- Closes a quadcopter's body from above and holds a battery that the crew lifts out by hand, many times a week.
- Datum: body centre in the arm plane, z up, front at -y.
- Battery: 42 wide, y -60 to -7, foot at z -15. Rear rail 10 wide, 2.4 proud. Side ribs at y -35, 1.3 proud, 2.2 wide at -x and 3.4 at +x.
- Five contact blades rise through its floor at y -21, in a field of 17 x 6; a 24 x 13 foam seal, 4 thick, surrounds them.
- Latch: 10 wide, 3 high, underside at z 17.35, slides 2.8 rearward; its spring ends at y 11.6. Cover plate on top at z 20.5, screws (±7.8, -1).
- Antenna plate below the top, upper face z 13.5, screws (±16.4, 26.3); it needs a view of the sky.
- Lower shell: joint at z 0, screws (±29.5, ±26.5).
- Four 11 mm arm necks, 30° from x through (0, ±22.3), 39.9 to 41.5 along, each lifting with 26 N.
- Rain to IPX3.

The battery rubs here at every change, so the shell is moulded in acetal, which slides well and lets the antenna see through it. The bay is part of the moulding, open at the front and top, and its lower end hangs into the lower shell.

The side grooves have 0.1 mm of play a side and the bay's walls 0.2 mm, so the ribs guide the pack. Their unlike widths key it, and their mouths flare to catch it in the dark.

A well 2.5 mm deep in the floor squeezes the 4 mm foam round the blades. The latch's pocket is sunk in the deck and open upward, so it needs no slide.

Each arm's lift is held by a screw beside it, sunk in a well down to z 4 so that a 10 mm screw reaches the lower shell. The rim laps 0.65 mm thick over the lower shell's lip against rain.

CAD program (CadQuery, mm):

```python
"""Upper shell."""

import math
import cadquery as cq

ROTOR_X, ROTOR_Y = 89.5, 74
ARM_ANGLE = 30
ARM_ROOT = ROTOR_Y - ROTOR_X * math.tan(math.radians(ARM_ANGLE))
CORNERS = [(1, -1), (1, 1), (-1, 1), (-1, -1)]  # front right, rear right, rear left, front left
DRAFT = 1
PILOT, CLEAR, BOSS, SPOT = 1.35, 1.9, 4, 3.6  # for thread-forming screws of 1.7
WALL = 1.4
BELLY, DECK = -28, 20.5
RIM = [(27.6, 0), (29, 14), (35.5, 26.5), (41.3, 36.5), (42.5, 47), (33.5, 51.4), (22, 50.6), (11, 50), (0, 50)]
LOWER_ROWS = [
    (0, RIM),
    (-5, [(27.4, 0), (28.5, 14), (34.5, 26), (40.3, 35.8), (41, 46), (32.5, 50.5), (21.5, 49), (11, 48), (0, 48)]),
    (-10, [(27.2, 0), (27.8, 13.5), (31, 24.5), (35, 33.5), (35, 42), (28.5, 44.8), (19.5, 43), (10, 42), (0, 42)]),
    (-15, [(27, 0), (27.3, 13), (28.5, 23), (30.5, 30.5), (29.5, 36), (24, 37.5), (17, 36.2), (8.5, 35.6), (0, 35.6)]),
    (-21, [(26.8, 0), (26.9, 11.5), (27.4, 20.5), (27.6, 27.5), (25.4, 32.8), (20.8, 35), (14.5, 35.3), (7.5, 35.3), (0, 35.3)]),
    (BELLY, [(26.5, 0), (26.5, 11), (26.6, 19.5), (26.4, 26.5), (24, 31.8), (19.5, 34.3), (13.5, 34.9), (7, 35), (0, 35)]),
]
UPPER_ROWS = [
    (0, RIM),
    (5, [(27.3, 0), (28.5, 14), (34.5, 26), (40.3, 35.8), (41, 46), (32.5, 50.6), (21.5, 49.8), (11, 49.3), (0, 49.3)]),
    (10, [(26.7, 0), (27.3, 13.5), (30.5, 24.5), (34.6, 33.5), (35, 42.3), (28.8, 46.8), (19.5, 47.6), (10, 47.6), (0, 47.6)]),
    (15, [(25.3, 0), (25.5, 12.5), (26.7, 22.5), (28.6, 31), (28.5, 39), (24, 43.6), (16.5, 45), (8, 45.2), (0, 45.2)]),
    (DECK, [(22.8, 0), (22.8, 11), (22.8, 20.5), (22.8, 29), (21.8, 36), (18.3, 39.8), (12.5, 41), (6, 41.2), (0, 41.2)]),
]  # the tail repeats the front
EDGE_R = 1.5
LIP, LIP_H = 0.65, 1  # the upper shell laps over the lower against rain
SOCKET_END = 41.5  # along the arm
SHELL_SCREW, SHELL_SEAT = (29.5, 26.5), 4  # beside each arm, clear of its wires
TUBE_D = 9
TUBE_FROM = 31.5
NECK_SEAT = 11.05
NECK_L = 1.6
KEY_W, KEY_L, KEY_H = 2, 2, 0.9  # in a notch at each end of the tube: it keeps the rotor upright and the bore free
PACK_W = 42
PACK_FRONT = -60
PACK_REAR = -7
PACK_R = 6
PACK_FOOT = -15
SEAM = 6
PACK_L = PACK_REAR - PACK_FRONT
RAIL_W, RAIL_DEPTH, RAIL_PLAY, BAY_PLAY = 10, 2.4, 0.3, 0.2  # the latch catches on this rail
RELIEF_W, RELIEF_DEPTH = 5, 0.7  # the rail's groove and the latch's nose clear the gates' marks on the rail's back
RIB_Y, RIB_H, RIB_FOOT, RIB_PLAY, RIB_WIDTHS = -35, 1.3, -10, 0.1, {-1: 2.2, 1: 3.4}  # side ribs guide the pack; unlike widths key it
MOUTH_Z = 15
MOUTH_FLARE = (0.7, 2.2)
BLADES_Y = -21
BLADES_WINDOW = (18, 7, 0.8)
SEAL_SIZE = (24, 13, 3)
SEAL_WELL = 2.5
LATCH_W = 10
LATCH_H = 3
LATCH_FORK = 1
SPRING_L = 10.6
LATCH_PLAY = 0.15
LATCH_Z = DECK - LATCH_H - LATCH_PLAY
LATCH_SCREWS = [(-7.8, -1), (7.8, -1)]
GROUND_Z = 13
GROUND_T = 0.5
GROUND_Y = 26.3
GROUND_SCREW_X = 16.4


def lean(height, angle=DRAFT):
    return abs(height) * math.tan(math.radians(angle))


def pin(d, z0, z1, draft=0):
    """A round post or hole on the z axis, d across at z0 and narrowing toward z1."""
    start, along = cq.Vector(0, 0, z0), cq.Vector(0, 0, z1 - z0)
    if draft:
        post = cq.Solid.makeCone(d / 2, d / 2 - lean(z1 - z0, draft), abs(z1 - z0), start, along)
    else:
        post = cq.Solid.makeCylinder(d / 2, abs(z1 - z0), start, along)
    return cq.Workplane(obj=post)


def rod(d, x0, x1):
    return cq.Workplane("YZ", origin=(x0, 0, 0)).circle(d / 2).extrude(x1 - x0)


def block(x0, x1, y0, y1, z0, z1):
    return cq.Workplane(origin=(x0, y0, z0)).box(x1 - x0, y1 - y0, z1 - z0, centered=False)


def placed(part, places):
    """Copies of a part at points or locations."""
    return cq.Workplane().pushPoints(places).eachpoint(lambda place: part.val().moved(place))


def rounded(w, l, r, x, y, z):
    """A level rounded rectangle."""
    return cq.Sketch().rect(w, l).vertices().fillet(r).moved(cq.Location(cq.Vector(x, y, z)))


def tapered(w, l, r, y, z0, z1, draft):
    """A rounded block centred on y, w by l at z0 and narrowing toward z1."""
    less = lean(z1 - z0, draft)
    return (
        cq.Workplane()
        .placeSketch(rounded(w, l, r, 0, y, z0), rounded(w - 2 * less, l - 2 * less, r - less, 0, y, z1))
        .loft(ruled=True)
    )


def heading(x, y):
    return math.degrees(math.atan2(y * math.sin(math.radians(ARM_ANGLE)), x * math.cos(math.radians(ARM_ANGLE))))


ARMS = [
    cq.Location(cq.Vector(0, y * ARM_ROOT, 0), cq.Vector(0, 0, 1), heading(x, y)) for x, y in CORNERS
]  # x runs out along the arm
GROUND_SCREWS = [(-GROUND_SCREW_X, GROUND_Y), (GROUND_SCREW_X, GROUND_Y)]
SHELL_SCREWS = [(x * SHELL_SCREW[0], y * SHELL_SCREW[1]) for x, y in CORNERS]


def plan(z, quarter):
    """The points of a whole plan outline, from its quarter."""
    half = quarter[:-1] + [(-x, y) for x, y in quarter[:0:-1]]
    return [cq.Vector(x, y, z) for x, y in half] + [cq.Vector(-x, -y, z) for x, y in half]


def outline(points):
    return cq.Wire.assembleEdges([cq.Edge.makeSpline(points, periodic=True, parameters=list(range(len(points) + 1)))])


def outward(points):
    """The level outward normal at each point of a plan."""
    return [
        (points[(k + 1) % len(points)] - points[k - 1]).cross(cq.Vector(0, 0, 1)).normalized()
        for k in range(len(points))
    ]


def skin(side, wall=0):
    """The body above (1) or below (-1) the arm plane, or the room that lies a wall inside it."""
    plans = [plan(*row) for row in (UPPER_ROWS if side > 0 else LOWER_ROWS)]
    for _ in range(2):  # eased twice, so that the surface never bulges against its draft
        plans = [plans[0], *([p + (q - p) * t for p, q in zip(a, b)] for a, b in zip(plans, plans[1:]) for t in (0.25, 0.75)), plans[-1]]
    plans = [plans[0], *plans[3:-3], plans[-1]]
    sections = []
    for before, here, after in zip([plans[0], *plans], plans, [*plans[1:], plans[-1]]):
        slopes = [n.dot(b - a) / (b.z - a.z) for n, a, b in zip(outward(here), before, after)]
        sections.append(outline([p - n * (wall * math.hypot(1, s)) for p, n, s in zip(here, outward(here), slopes)]))
    body = cq.Workplane(obj=cq.Solid.makeLoft(sections))
    if wall:
        body = body.intersect(block(-60, 60, -60, 60, BELLY + wall, DECK - wall))
    else:
        body = body.faces(">Z" if side > 0 else "<Z").edges().fillet(EDGE_R)
    return body.cut(placed(socket_end(side, wall), ARMS))


def socket_end(side, wall):
    """What lies beyond the flat end of an arm socket."""
    end = [(SOCKET_END - wall - lean(20, DRAFT / 2) * t, side * 20 * t) for t in (-1, 1)]
    return cq.Workplane("XZ").polyline([*end, (60, side * 20), (60, -side * 20)]).close().extrude(20, both=True)


def lip(outer, inner, z0, z1):
    """A band along the rim, between two distances from its outside; it stops short of the collars and the battery."""
    rim = plan(z0, RIM)
    outside, inside = [outline([p - n * d for p, n in zip(rim, outward(rim))]) for d in (outer, inner)]
    return (
        cq.Workplane(obj=cq.Solid.extrudeLinear(outside, [inside], cq.Vector(0, 0, z1 - z0)))
        .cut(placed(block(SOCKET_END - 3 - outer + inner / 2, 60, -20, 20, -5, 5), ARMS))
        .cut(block(-25, 25, -60, -30, -5, 5))
    )


def slider(at, size, rows):
    """An upright rail, rib or groove. Each row is a height and what is added there to each side, in x and in y."""
    sections = [rounded(size[0] + 2 * x, size[1] + 2 * y, 0.3, *at, z) for z, x, y in rows]
    return cq.Workplane().placeSketch(*sections).loft(ruled=True)


def drafted(z, more=0, flare=(0, 0)):
    """A slider's row on the draft that opens upward through the seam."""
    side = more + math.copysign(lean(z - SEAM, DRAFT / 2), z - SEAM)
    return z, side + flare[0], side + flare[1]


def bay(wall=0):
    """The battery's bay, open to the front and the top, or the block that its walls fill."""
    top = DECK + 2
    play = BAY_PLAY + lean(top - SEAM) + wall
    rail = (0, PACK_REAR)
    room = (
        tapered(PACK_W + 2 * play, 2 * PACK_L + 2 * play, PACK_R + play, PACK_REAR - PACK_L, top, PACK_FOOT - wall, DRAFT)
        .union(slider(rail, (RAIL_W, 2 * RAIL_DEPTH), [drafted(z, RAIL_PLAY + wall) for z in (PACK_FOOT - wall, top)]))
        .union(slider(rail, (RELIEF_W, 2 * (RAIL_DEPTH + RELIEF_DEPTH)), [drafted(z, wall) for z in (PACK_FOOT - wall, top)]))
    )
    more = RIB_PLAY + 0.85 * wall
    rows = [drafted(RIB_FOOT - 0.2 - more, more), drafted(MOUTH_Z, more), drafted(top, more, MOUTH_FLARE)]
    for side, w in RIB_WIDTHS.items():
        room = room.union(slider((side * PACK_W / 2, RIB_Y), (2 * RIB_H, w), rows))
    return room


def latch_pocket(wall=0):
    half = LATCH_W / 2 + 0.25 + wall
    return block(-half, half, PACK_REAR + RAIL_DEPTH - 0.5, LATCH_FORK + SPRING_L + wall, LATCH_Z - wall, DECK + 1)


def seal_well(wall=0):
    width, length, radius = SEAL_SIZE
    return tapered(width + 2 * wall + 0.1, length + 2 * wall + 0.1, radius + wall, BLADES_Y, PACK_FOOT, PACK_FOOT - SEAL_WELL - wall, DRAFT)


def arm_key(x0, x1):
    """Lies in the tube's lower wall."""
    return block(x0, x1, -KEY_W / 2, KEY_W / 2, -TUBE_D, KEY_H - TUBE_D / 2)


def arm_seat():
    """The room of an arm tube and its collar's neck."""
    return (
        rod(TUBE_D, TUBE_FROM - 0.5, SOCKET_END)
        .cut(arm_key(TUBE_FROM - 1, TUBE_FROM + KEY_L))
        .union(rod(NECK_SEAT, SOCKET_END - NECK_L - 0.5, SOCKET_END + 1))
    )


def blades_window():
    width, length, radius = BLADES_WINDOW
    return (
        cq.Workplane(origin=(0, BLADES_Y, PACK_FOOT - SEAL_WELL))
        .rect(width, length)
        .extrude(-WALL)
        .edges("|Z")
        .fillet(radius)
    )


bay_block = bay(WALL)
room = (
    skin(1, WALL)
    .cut(bay_block)
    .cut(latch_pocket(1.1))
    .cut(placed(pin(6.4, DECK, SHELL_SEAT - 1.6, DRAFT), SHELL_SCREWS))
    .cut(placed(pin(BOSS + 0.2, SHELL_SEAT, 0, DRAFT), SHELL_SCREWS))
    .cut(placed(pin(BOSS + 0.2, DECK, GROUND_Z + GROUND_T, DRAFT), GROUND_SCREWS))
    .cut(placed(pin(BOSS + 0.2, DECK, DECK - 5.7, DRAFT), LATCH_SCREWS))
)
tray = bay_block.intersect(skin(-1)).union(seal_well(1.1))  # the part of the bay that hangs into the lower shell
shell = (
    skin(1)
    .cut(room)
    .cut(lip(LIP, 3, -1, LIP_H))
    .union(tray)
    .cut(bay())
    .cut(latch_pocket())
    .cut(seal_well())
    .cut(blades_window())
    .cut(placed(arm_seat(), ARMS))
    .cut(placed(pin(CLEAR, 0, SHELL_SEAT), SHELL_SCREWS))
    .cut(placed(pin(SPOT + 0.6, DECK, SHELL_SEAT, DRAFT), SHELL_SCREWS))
    .cut(placed(pin(PILOT, GROUND_Z, DECK - 1.2), GROUND_SCREWS))
    .cut(placed(pin(PILOT, DECK, DECK - 4.7), LATCH_SCREWS))
)

result = shell
```
